- Holds two proximity sensors that see whether a press ram is up or has landed.
- Datum: top of the cylinder cap z = 0, ram axis x = y = 0.
- Target: a steel collar, 50 diameter and 14 thick, on the ram. Its underside is at z = 10 when landed and about z = 40 when up; the upper position shifts a little with the depth setting.
- Sensors: 28 × 12 × 7 thick, 15 g each. One M3 screw, 11 mm from the middle of the sensing face. Gap to the collar 2 mm.
- Cap: two M4 threads at x = ±8, y = 52.
- Room: a plate above at z = 110, a wall at y = 88, a drive housing that comes as near as y = 73 above z = 25 when the head is raised, and pillars of 18 diameter at x = ±55, y = ±55.
- Shocks at each stroke; some oil. 30 a year.

Collar radius, gap and sensor thickness add up to 25 + 2 + 7 = 34, so the sensors' mounting face stands at y = 34. An L of 3 mm stainless gives that face and a foot in one fold. It is laser-cut and tumbled, and oil does not harm it bare.

The sensing faces are centred at z = 10 and 50. The landed collar covers z = 10 to 24 and the raised one 40 to 54, so neither position reaches both sensors. The landed collar covers only the upper half of the lower face. That is right, as the collar comes from above: the sensor switches at about half cover, when the collar is all but down. Set 3 mm higher, it would switch about 3 mm sooner, and an unfinished stroke would pass for a landing. So set this sensor with the collar landed: raise it from the bottom of its slot until it switches, then about 0.5 mm more, so that shocks and warmth do not lose the signal. It then reports the landing about 0.5 mm early.

Each M3 screw sits in an upright slot, 3.4 × 9.4, which lets its sensor move 3 mm up or down when the depth is reset. The upright ends at z = 72, level with the upper sensor's end, and stays well below the plate above. A width of 30 takes both foot screws and passes between the pillars.

CAD program (CadQuery, mm):

```python
"""Ram bracket. Stands on the upper cap behind the collar; the sensors are set in its slots."""

import cadquery as cq

SIDES = (-1, 1)
CLEAR = {3: 3.4, 4: 4.5, 5: 5.5, 6: 6.6, 8: 9, 10: 11, 12: 13.5}
BRACKET_T = 3
SENSOR_L = 28
SENSOR_W = 12
SENSOR_H = 7
SENSOR_SCREW = 11
DOG_GAP = 2
RAM_STROKE = 30
BUSH_FLANGE = 10
COLLAR_D = 50
RAM_SENSORS, RAM_BRACKET_W, RAM_BRACKET_SCREWS = (BUSH_FLANGE, BUSH_FLANGE + RAM_STROKE + 10), 30, (8, 52)  # above the upper cap: collar landed, and collar up

RAM_BRACKET_HOLES = [(s * RAM_BRACKET_SCREWS[0], RAM_BRACKET_SCREWS[1]) for s in SIDES]
RAM_BRACKET_Y = COLLAR_D / 2 + DOG_GAP + SENSOR_H
RAM_BRACKET_TOP = RAM_SENSORS[1] + SENSOR_L - SENSOR_W / 2
RAM_BRACKET_END = RAM_BRACKET_SCREWS[1] + 10

# the folded sheet, bent at an inside radius of one thickness
bracket = (
    cq.Workplane("YZ")
    .moveTo(RAM_BRACKET_Y, RAM_BRACKET_TOP)
    .lineTo(RAM_BRACKET_Y, 2 * BRACKET_T)
    .tangentArcPoint((2 * BRACKET_T, -2 * BRACKET_T))
    .lineTo(RAM_BRACKET_END, 0)
    .lineTo(RAM_BRACKET_END, BRACKET_T)
    .lineTo(RAM_BRACKET_Y + 2 * BRACKET_T, BRACKET_T)
    .tangentArcPoint((-BRACKET_T, BRACKET_T))
    .lineTo(RAM_BRACKET_Y + BRACKET_T, RAM_BRACKET_TOP)
    .close()
    .extrude(RAM_BRACKET_W / 2, both=True)
)

screw_holes = (
    cq.Workplane("XY")
    .pushPoints(RAM_BRACKET_HOLES)
    .circle(CLEAR[4] / 2)
    .extrude(BRACKET_T)
)

sensor_slots = (
    cq.Workplane("XZ", origin=(0, RAM_BRACKET_Y + BRACKET_T, 0))
    .pushPoints([(0, z + SENSOR_SCREW) for z in RAM_SENSORS])
    .slot2D(CLEAR[3] + 6, CLEAR[3], 90)
    .extrude(BRACKET_T)
)

result = bracket.cut(screw_holes).cut(sensor_slots)
```
